- Holds a drone's rotor motor and position lamp at the arm's end. Datum: rotor axis, arm axis at z 0, body toward -x, mm.
- Arm tube: 40 outside, 38 bore, ends at x -64, glued onto the pod; 3 mm rivet from below at x -82 secures the bond.
- Motor: flange on z 7, 20 spigot 2.5 deep, four M3 on a 36 circle, screwed from below over a plate 42.5 across.
- Turning parts: 78.5 steel ring above z 21; rain cap, 92 inside at its edge, above z 30.5.
- Lamp board: 60 across, under z -19, 2.2 screws at y ±26.
- Lens: 87 across, under z -28, its 81.6 spigot 2.5 high; 2.2 screws at y ±33.5, heads at z -34. It admits the motor's cooling air.
- Loads: 29.5 N up, 1.05 N m about the axis, 4 N m tilting. Motor wires need a tie.
- 400 a year.

Tilt is the hard part, because a nylon shell alone would let the motor lean. Sintered PA12 lets me put the stiffening inside, in one piece.

The motor stands on a 3 mm bulkhead that closes a drum 46 across. A 2 mm flange at each end keeps the drum round. Two 1.8 mm webs tie it to the neck and three T-shaped spokes to the barrel, and cooling air rises between them. The barrel itself is only 1.2 mm thick.

The neck is 40 outside and 35 inside, blended by 6 mm into the barrel, and ends in a 37.6 spigot 25 long. At its root, 1.9 N m of lift and 4 of tilt give about 4.5 MPa.

On top, a lip bored 82.5 leaves the ring 2 mm to lean. It rises to z 33, inside the cap's edge, so rain has no straight way in. Posts take the lamp's and lens's screws, and a T-shaped bar in the neck holds the wires' tie.

CAD program (CadQuery, mm):

```python
"""Pod."""

import math
import cadquery as cq

LEAD_IN = 0.3
CLEAR = {2.2: 2.7, 2.9: 3.2, 3: 3.4, 4: 4.5}
PILOT = {2.2: 1.7, 2.9: 2.3}
RIVET_HOLE = 3.1
RIVET_AT = 18
ARM_D = 40
SPIGOT_D = 37.6
POD_WALL = 1.2
POD_SIDE = [(43.5, -28), (51, -1), (47, 29)]
POD_BOTTOM, POD_TOP = POD_SIDE[0][1], POD_SIDE[2][1]
POD_NECK, POD_BLEND, POD_SPIGOT, POD_BORE = 64, 6, 25, 35
LIP_R, LIP_BORE, LIP_TOP = 42.5, 82.5, 33  # the bore leaves the rotor ring room to tilt in forward flight
MOTOR_Z, BULKHEAD_T, BULKHEAD_R, SPOKE_WIDTH = 7, 3, 23, 8
SKIRT_Z, SKIRT_T, POD_WEB_Y, POD_WEB_T, POD_WEB_TOP = -17, 1.4, 16, 1.8, 16
DRUM_FLANGE_R, DRUM_FLANGE_T = 28, 2  # a flange at each end keeps the bulkhead's drum round under the rotor's moment
MOTOR_CIRCLE, MOTOR_SPIGOT = 36, 20
LAMP_Z = -19
LAMP_HOLE_R = 26
LENS_DEPTH = 6
LENS_WALL = 1.5
LENS_SPIGOT = 2.5
LENS_SEAT = 41
LENS_HOLE_R = 33.5
POD_TIE = (-48.5, 0, 0)


def barrel(side, inset=0.0):
    """A round body whose side is an arc through three points."""
    start, middle, end = [(r - inset, z) for r, z in side]
    return (
        cq.Workplane("XZ")
        .moveTo(*start)
        .threePointArc(middle, end)
        .lineTo(0, end[1])
        .lineTo(0, start[1])
        .close()
        .revolve(360, (0, 0, 0), (0, 1, 0))
    )


def rod(d, start, end, at=((0, 0),), plane="XY"):
    """Round bosses at these places of a plane, from start to end along its normal."""
    return (
        cq.Workplane(plane)
        .workplane(offset=start)
        .pushPoints(list(at))
        .circle(d / 2)
        .extrude(end - start)
    )


def polar(radius, angle):
    return radius * math.cos(math.radians(angle)), radius * math.sin(math.radians(angle))


def circle_of(d, count, first=45):
    return [polar(d / 2, first + 360 * k / count) for k in range(count)]


LAMP_HOLES = circle_of(2 * LAMP_HOLE_R, 2, 90)
LENS_HOLES = circle_of(2 * LENS_HOLE_R, 2, 90)
MOTOR_HOLES = circle_of(MOTOR_CIRCLE, 4)


def tie_anchor(place, span, inward):
    """A bar from wall to wall, with a T-shaped tongue for a cable tie."""
    anchor = cq.Workplane("XY")
    for x, length, width in ((-7, 5, span), (0, 12, 4), (4.5, 3, 8)):
        anchor = anchor.union(cq.Workplane("XY").box(length, width, 2).translate((inward * x, 0, 0)))
    return anchor.translate(place)


pod = (
    barrel(POD_SIDE)
    .union(rod(ARM_D, -POD_NECK, -LIP_R + 5, plane="YZ"))
    .edges("%BSPLINE")
    .fillet(POD_BLEND)
    .union(rod(SPIGOT_D, -POD_NECK - POD_SPIGOT, -POD_NECK, plane="YZ"))
    .edges("<X")
    .chamfer(LEAD_IN)
)
cavity = (
    barrel(POD_SIDE, POD_WALL)
    .intersect(rod(200, POD_BOTTOM + LENS_SPIGOT, POD_TOP - POD_WALL))
    .union(rod(POD_BORE, -POD_NECK - POD_SPIGOT, -LIP_R + 5, plane="YZ"))
)
pod = (
    pod.cut(cavity)
    .union(rod(2 * LIP_R, POD_TOP, LIP_TOP))
    .cut(rod(LIP_BORE, MOTOR_Z, LIP_TOP))
    .cut(rod(2 * LENS_SEAT, POD_BOTTOM, LAMP_Z))
    .cut(rod(RIVET_HOLE, -ARM_D, 0, [(-POD_NECK - RIVET_AT, 0)]))
)

# the motor's bulkhead: a flanged drum, on two webs from the neck and three T spokes from the barrel
bulkhead = rod(2 * BULKHEAD_R, SKIRT_Z, MOTOR_Z)
for z in (SKIRT_Z, MOTOR_Z - DRUM_FLANGE_T):
    bulkhead = bulkhead.union(rod(2 * DRUM_FLANGE_R, z, z + DRUM_FLANGE_T))
web = [(-15, SKIRT_Z), (-15, MOTOR_Z), (-19, MOTOR_Z), (-26, POD_WEB_TOP), (-POD_NECK, POD_WEB_TOP), (-POD_NECK, SKIRT_Z)]
for s in (1, -1):
    bulkhead = bulkhead.union(
        cq.Workplane("XZ", origin=(0, s * POD_WEB_Y, 0)).polyline(web).close().extrude(POD_WEB_T / 2, both=True)
    )
for angle in (-90, 0, 90):
    for width, height in ((SPOKE_WIDTH, SKIRT_T), (POD_WALL, MOTOR_Z - SKIRT_Z)):
        bulkhead = bulkhead.union(
            cq.Workplane("XY")
            .box(40, width, height, centered=(False, True, False))
            .translate((BULKHEAD_R - 1, 0, MOTOR_Z - height))
            .rotate((0, 0, 0), (0, 0, 1), angle)
        )
bulkhead = (
    bulkhead.cut(rod(2 * (BULKHEAD_R - SKIRT_T), SKIRT_Z, MOTOR_Z - BULKHEAD_T))
    .intersect(barrel(POD_SIDE, POD_WALL / 2))
)

lens = POD_BOTTOM - LENS_DEPTH + LENS_WALL
result = (
    pod.union(bulkhead)
    .cut(rod(MOTOR_SPIGOT + 0.2, 0, MOTOR_Z))
    .cut(rod(CLEAR[3], 0, MOTOR_Z, MOTOR_HOLES))
    .union(rod(5.5, LAMP_Z, MOTOR_Z - 1, LAMP_HOLES))
    .cut(rod(PILOT[2.2], LAMP_Z, LAMP_Z + 7, LAMP_HOLES))
    .union(rod(5.5, lens, MOTOR_Z - 1, LENS_HOLES))
    .cut(rod(PILOT[2.2], lens, lens + 7, LENS_HOLES))
    .union(tie_anchor(POD_TIE, POD_BORE + 2, 1))
)
```
